A kitchen grater stands on this pad, which must hold it to a smooth counter against a 120 N pull at 25 kPa of suction.

Heights are from the counter, positions from the foot's centre.
- The foot's rim, 2.5 mm wide, presses down at 4 mm height. Its opening is 100.5 × 105 mm with 7.5 mm corners.
- A steel lift plate is held in the pad: 58 mm across, 1.9 mm thick, underside at 6.4 mm, centred 3 mm behind the foot's centre. It has five 5 mm holes on a 21 mm radius and a 21 × 26 mm window, out of which a 16 mm wide tab is bent up through the top, centred 5 mm behind the foot's centre.
- The plate rises 3.5 mm at most and bears up to 290 N. Ribs of the foot hang down to 13.6 mm; apart from the tab, nothing may reach that height when raised.
- The pad comes off by hand for washing. Its tab is a hook, open to the front, on a crank in the foot, so the pad must move 5 mm back before it comes down. It meets fats, hot water and detergent, and must not mark the counter.
- 100,000 a year.

Holding 120 N at 25 kPa needs 48 cm². I make the dish 88 mm across, 61 cm², which gives 152 N. It is 5 mm deep: lifting the middle 3.4 mm takes its air from 23 to 38 cm³, about 40 kPa at best.

The material is NBR, because it resists fats. It must be a light, non-staining compound without carbon black, as the usual black one can mark the counter. It is compression moulded round the plate, with 1.4 mm of rubber above and below, and keys through the five holes.

- A sloping diaphragm, 2.5 mm thick measured upright and 2.3 mm square to its slope, joins the middle to the border, so the middle can rise while the border stays down.
- The border is 113 × 118 mm and 4 mm thick. At its narrowest, behind the dish, it leaves 9.5 mm of flat sealing face.
- A ridge of 100 × 104.6 mm, 2.5 mm high, drops into the foot's opening and locates the pad, yet it is soft enough to pull out by hand, and the pad then slides back off the crank.
- The top over the plate lies at 9.7 mm, or 13.2 mm when raised, just under the ribs.

CAD program (CadQuery, mm):

```python
"""Suction pad."""

from math import radians, tan
import cadquery as cq

PAD_L, PAD_W, PAD_R, PAD_T = 113, 118, 16, 4
RIDGE_L, RIDGE_W, RIDGE_R, RIDGE_T, RIDGE_H, DIAPHRAGM_T = 100, 104.6, 7.5, 3, 2.5, 2.5
DISH_R, DISH_H = 44, 5  # the air in the dish limits the suction to 40 kPa, which pulls the plate with 185 N
PLATE_D, PLATE_T, PLATE_COVER = 58, 1.9, 1.4
KEY_HOLE_D, KEY_HOLE_R, KEY_HOLES = 5, 21, 5  # the rubber keys through these holes
TAB_X, TAB_W, TAB_BEND_R, TAB_GAP, WINDOW_END = -2, 16, 2, 2.5, 23
SHAFT_X = -3
PLATE_Z = DISH_H + PLATE_COVER


def turned(*outline):
    """A solid of revolution about the plate's axis, from points (radius, z)."""
    return (
        cq.Workplane("XZ", origin=(SHAFT_X, 0, 0))
        .polyline(outline)
        .close()
        .revolve(360, (0, 0, 0), (0, 1, 0))
    )


def block(length, width, corner, z0, z1, angle):
    """A round-cornered block of that size at z0, drafted toward z1."""
    outline = cq.Sketch().rect(length, width).vertices().fillet(corner)
    return (
        cq.Workplane("XY", origin=(0, 0, z0))
        .workplane(invert=z1 < z0)
        .placeSketch(outline)
        .extrude(abs(z1 - z0), taper=angle)
    )


def make_lift_plate():
    root = -PLATE_T / 2 - TAB_BEND_R
    bend_z = PLATE_Z + PLATE_T + TAB_BEND_R
    plate = cq.Workplane("XY", origin=(0, 0, PLATE_Z)).circle(PLATE_D / 2).extrude(PLATE_T)
    window = (
        cq.Workplane("XY", origin=(TAB_X, (root + WINDOW_END) / 2, PLATE_Z))
        .rect(TAB_W + 2 * TAB_GAP, WINDOW_END - root)
        .extrude(PLATE_T)
        .edges("|Z")
        .fillet(0.8)
    )
    key_holes = (
        cq.Workplane("XY", origin=(0, 0, PLATE_Z))
        .polarArray(KEY_HOLE_R, 150, 240, KEY_HOLES)
        .circle(KEY_HOLE_D / 2)
        .extrude(PLATE_T)
    )
    bend = (
        cq.Workplane("XZ", origin=(TAB_X, root, bend_z))
        .moveTo(0, -TAB_BEND_R - PLATE_T / 2)
        .rect(TAB_W, PLATE_T)
        .revolve(90, (0, 0, 0), (1, 0, 0))
    )
    return plate.cut(window).cut(key_holes).union(bend).translate((SHAFT_X, 0, 0))


def pad_outside():
    pad = block(PAD_L, PAD_W, PAD_R, 0, PAD_T, 2).faces(">Z").edges().fillet(0.8)
    ridge = block(RIDGE_L, RIDGE_W, RIDGE_R, PAD_T, PAD_T + RIDGE_H, 10)
    recess = block(
        RIDGE_L - 2 * RIDGE_T, RIDGE_W - 2 * RIDGE_T, RIDGE_R - RIDGE_T, PAD_T + RIDGE_H, DIAPHRAGM_T, 10
    )

    # the diaphragm over the dish, with the cover of the plate on top
    cover_r = PLATE_D / 2 + 3
    cover_z = DISH_H + DIAPHRAGM_T
    top_z = PLATE_Z + PLATE_T + PLATE_COVER
    diaphragm = turned(
        (0, 0),
        (DISH_R, 0),
        (DISH_R, DIAPHRAGM_T),
        (cover_r, cover_z),
        (cover_r - (top_z - cover_z) * tan(radians(25)), top_z),
        (0, top_z),
    )

    # the hollow under the pad
    dish = turned((0, 0), (DISH_R, 0), (cover_r, DISH_H), (0, DISH_H))
    return pad.union(ridge).cut(recess).union(diaphragm).cut(dish)


result = pad_outside().cut(make_lift_plate())
```
